A robot's head, about 0.9 kg, turns on a neck that leans 12° forward. This frame carries everything in it.

Datum: neck axis and the frame's underside; x rearward, y to the right, z along the neck.

- Bearing hub, 32 mm, with three M3 on a 39.5 mm circle.
- NEMA 17 motor at (47.4, 0), shaft down, shifting 2 mm each way along x for its belt.
- A fixed 8 mm pin at radius 29 mm, in front, must stop the head at ±46.5°.
- Skin screws M3 at y = ±50, at (x, z) = (−24.6, 73.2), (−31, 14.2), (47.7, 81.3).
- Eye boards, M3 at (17, 17) and (−17, −17), centred at (−60, ±28.8, 40); turned out 27.5°, tipped up 11°, rolled 5.5°.
- Control board, M3 at ±27, ±19, round (−5, 47, 43), on the right.
- Visor foot: M3 at x = −54 and −41.
- Cable from the neck: one tie at (14, −47, 74), on the left, where the cable runs along x.
- 30 a year.

All these faces can belong to one bent sheet, so no joints add up errors between eyes, skin and neck. I use 3 mm aluminium 5052-H32, which bends at a 3 mm inside radius without cracking. Its thickness gives M3 threads six turns, so no nuts are needed.

A flat floor holds hub, motor and visor. Two side flanges stand at 90°, with outer faces 100 mm apart for the skin. Two front flanges are bent by 101°, which nearly cancels the neck's lean and lets the eyes look ahead.

The motor's pilot and screw holes are slots, 2 mm each way, to tension the belt. An arc slot, 9 mm wide, runs round the neck and stops the head on the fixed pin. At 0.7 N·m the pin takes only 0.7 / 0.029 = 24 N.

Windows behind the boards leave room for parts and plugs. Four 6 mm holes in the left flange let a screwdriver reach the control board opposite.

CAD program (build123d, mm):

```python
"""Head bracket."""

import math
from build123d import *

def polar(radius, angle, about=(0, 0)):
    return (about[0] + radius * math.cos(math.radians(angle)), about[1] + radius * math.sin(math.radians(angle)))


def bolt_circle(diameter, count, start=0, about=(0, 0)):
    return [polar(diameter / 2, start + 360 * k / count, about) for k in range(count)]


def bolt_square(pitch, about=(0, 0)):
    return bolt_circle(pitch * math.sqrt(2), 4, 45, about)


NECK_TILT = 12
NECK = Pos(20, 0, 505) * Rot(0, -NECK_TILT, 0)
NECK_SWING = 45
OVERTRAVEL = 1.5  # from the end of a joint's range to its stop
HEAD_SCREWS = {(-33, 636): 20, (-27, 577): 25, (36, 659): 8}
HEAD_FACE = 50
CLEAR = {3: 3.4, 4: 4.5, 5: 5.5}
NEMA17_HOLES = 31
NEMA17_PILOT = 22
TAKE_UP = 2  # a motor slides this far each way in its slots: inward to take its belt, outward to tension it
PILOT_PLAY = 0.3  # of a motor's pilot in a laser-cut hole
CENTRE = [(0, 0)]
STOP_PINS = {"Base stop pin": (10, 20, 5), "Shoulder stop pin": (10, 7, 5), "Elbow stop pin": (8, 7, 4), "Neck stop pin": (8, 18, 4)}  # diameter, length, thread
TIE_HOLE, TIE_SPAN = 4, 9
NECK_STOP_R = 29
NECK_STOP_PLAY = 0.5
BRACKET_Z, BRACKET_T, BRACKET_BEND = 66, 3, 3
HUB_D = 32
HUB_BOLTS = bolt_circle(39.5, 3)
NECK_MOTOR_AT = (47.4, 0)  # a 168 mm belt from the neck
SIDE_FLANGE_AT, SIDE_FLANGE_HALF = (-6, HEAD_FACE - BRACKET_T - BRACKET_BEND), 33
SIDE_FLANGE = [(33, 0, 0), (33, 6, 2), (39, 14, 3), (39, 52, 10), (63, 69, 5), (58, 80, 5), (-24, 74, 6), (-33, 52, 10), (-33, 0, 0)]
HEAD_TIES = {"head": (-20, 68, 0)}  # on the left flange
EYE_FLANGE_AT, EYE_FLANGE_HALF, EYE_SPLAY, EYE_BEND = (-60.5, 29), 22, 27.5, 101
EYE_RISE, EYE_ROLL, EYE_WINDOW = 33.5, 5.5, (24, 34)
EYE_HOLES = [(17, 17), (-17, -17)]
VISOR_BOLTS = [(-54, 0), (-41, 0)]
HEAD_BOARD_AT = (1, 37)
HEAD_BOARD_HOLES = [(x, y) for x in (-27, 27) for y in (-19, 19)]


def polygon(points, plane=Plane.XY):
    if sum(a[0] * b[1] - a[1] * b[0] for a, b in zip(points, points[1:] + points[:1])) < 0:
        points = points[::-1]
    with BuildSketch(plane) as outline:
        Polygon(*points, align=None)
    return outline.sketch


def cornered(corners):
    """An anticlockwise polygon of (x, y, r), with each corner rounded to its r."""
    with BuildSketch() as outline:
        Polygon(*[corner[:2] for corner in corners], align=None)
        for x, y, radius in corners:
            if radius:
                fillet(outline.vertices().sort_by_distance((x, y, 0))[0], radius)
    return outline.sketch


def rounds(points, diameter, z0, z1, mode=Mode.ADD, plane=Plane.XY):
    with Locations(plane.offset((z0 + z1) / 2)), Locations(*points):
        Cylinder(diameter / 2, abs(z1 - z0), mode=mode)


def holes(points, diameter, z0, z1, plane=Plane.XY):
    rounds(points, diameter, z0, z1, Mode.SUBTRACT, plane)


def slots(points, width, way):
    """Slots along a belt, in which its motor slides."""
    with BuildSketch() as openings, Locations(*points):
        SlotCenterToCenter(2 * TAKE_UP, width, rotation=way)
    return openings.sketch


def arc_slot(radius, start, sweep, width, z=0):
    with BuildSketch(Plane.XY.offset(z)) as opening:
        with BuildLine(mode=Mode.PRIVATE):
            middle = CenterArc((0, 0), radius, start, sweep)
        SlotArc(middle, width)
    return opening.sketch


def tie_holes(ties):
    """Two holes for each cable tie, with a bridge between them."""
    return [polar(TIE_SPAN / 2, way + side, (x, y)) for x, y, way in ties.values() for side in (-90, 90)]


def bracket_folds():
    """For each flange of the head bracket: the root of its bend (X along it, Y outward), half its width, and its angle."""
    folds = {}
    for name, side in (("left", -1), ("right", 1)):
        folds[name + " eye"] = (Pos(EYE_FLANGE_AT[0], side * EYE_FLANGE_AT[1]) * Rot(0, 0, 90 - side * EYE_SPLAY), EYE_FLANGE_HALF, EYE_BEND)
        folds[name + " side"] = (Pos(SIDE_FLANGE_AT[0], side * SIDE_FLANGE_AT[1]) * Rot(0, 0, 90 - side * 90), SIDE_FLANGE_HALF, 90)
    return folds


def flange(name):
    """The outer face of a flange, from the end of its bend; Z points into the sheet."""
    root, _, angle = bracket_folds()[name]
    return root * Pos(0, 0, BRACKET_T + BRACKET_BEND) * Rot(angle, 0, 0) * Pos(0, 0, -BRACKET_T - BRACKET_BEND)


def eye_seat(side):
    return Pos(0, EYE_RISE) * Rot(0, 0, -side * EYE_ROLL)


def flange_outline(name):
    side = 1 if "right" in name else -1
    with BuildSketch() as outline:
        if "eye" in name:
            half, top = EYE_FLANGE_HALF, EYE_RISE + 24
            add(cornered([(half, 0, 0), (half, top, 4), (-half, top, 4), (-half, 0, 0)]))
            with Locations(eye_seat(side)):
                RectangleRounded(*EYE_WINDOW, 4, mode=Mode.SUBTRACT)
        else:
            add(cornered([(side * x, y, r) for x, y, r in SIDE_FLANGE[::side]]))
            with Locations((side * HEAD_BOARD_AT[0], HEAD_BOARD_AT[1])):
                RectangleRounded(38, 44, 8, mode=Mode.SUBTRACT)
                if side < 0:  # a driver reaches the head board's screws through these
                    with Locations(*HEAD_BOARD_HOLES):
                        Circle(3, mode=Mode.SUBTRACT)
            if side < 0:
                with Locations(*tie_holes(HEAD_TIES)):
                    Circle(TIE_HOLE / 2, mode=Mode.SUBTRACT)
    return outline.sketch


def bracket_floor():
    folds, corners = bracket_folds(), [(34, 26, 5), (70, 22, 5), (70, -22, 5), (34, -26, 5)]
    for name in ("left side", "left eye", "right eye", "right side"):
        root, half, _ = folds[name]
        corners += [(*tuple((root * Pos(x, 0)).position)[:2], 0) for x in (-half, half)]
    with BuildSketch() as floor:
        add(cornered(corners[::-1]))
        Circle(HUB_D / 2 + 0.15, mode=Mode.SUBTRACT)
        add(slots([NECK_MOTOR_AT], NEMA17_PILOT + PILOT_PLAY, 0), mode=Mode.SUBTRACT)  # NEMA 17 face
        add(slots(bolt_square(NEMA17_HOLES, NECK_MOTOR_AT), CLEAR[3], 0), mode=Mode.SUBTRACT)
        swing = NECK_SWING + OVERTRAVEL - math.degrees(NECK_STOP_PLAY / NECK_STOP_R)
        add(arc_slot(NECK_STOP_R, 180 - swing, 2 * swing, STOP_PINS["Neck stop pin"][0] + 2 * NECK_STOP_PLAY), mode=Mode.SUBTRACT)
    return floor.sketch


def bracket_threads():
    """The place of each M3 thread; Z points into the sheet."""
    threads = [Pos(spot) for spot in HUB_BOLTS + VISOR_BOLTS]
    threads += [flange("right side") * Pos(HEAD_BOARD_AT) * Pos(spot) for spot in HEAD_BOARD_HOLES]
    for name, side in (("left", -1), ("right", 1)):
        threads += [flange(name + " eye") * eye_seat(side) * Pos(-x, y) for x, y in EYE_HOLES]
        threads += [(NECK * Pos(0, 0, BRACKET_Z)).inverse() * Pos(x, side * HEAD_FACE, z) * Rot(side * 90, 0, 0) for x, z in HEAD_SCREWS]
    return threads


with BuildPart() as bracket:
    extrude(bracket_floor(), BRACKET_T)
    for name, (root, half, angle) in bracket_folds().items():
        edge = polygon([(-half, 0), (half, 0), (half, BRACKET_T), (-half, BRACKET_T)], Plane(root * Rot(90, 0, 0)))
        revolve(edge, Axis((root * Pos(0, 0, BRACKET_T + BRACKET_BEND)).position, Plane(root).x_dir), angle)
        extrude(flange(name) * flange_outline(name), BRACKET_T)
    for place in bracket_threads():
        holes(CENTRE, 3, -0.5, BRACKET_T + 0.5, Plane(place))

result = bracket.part
```
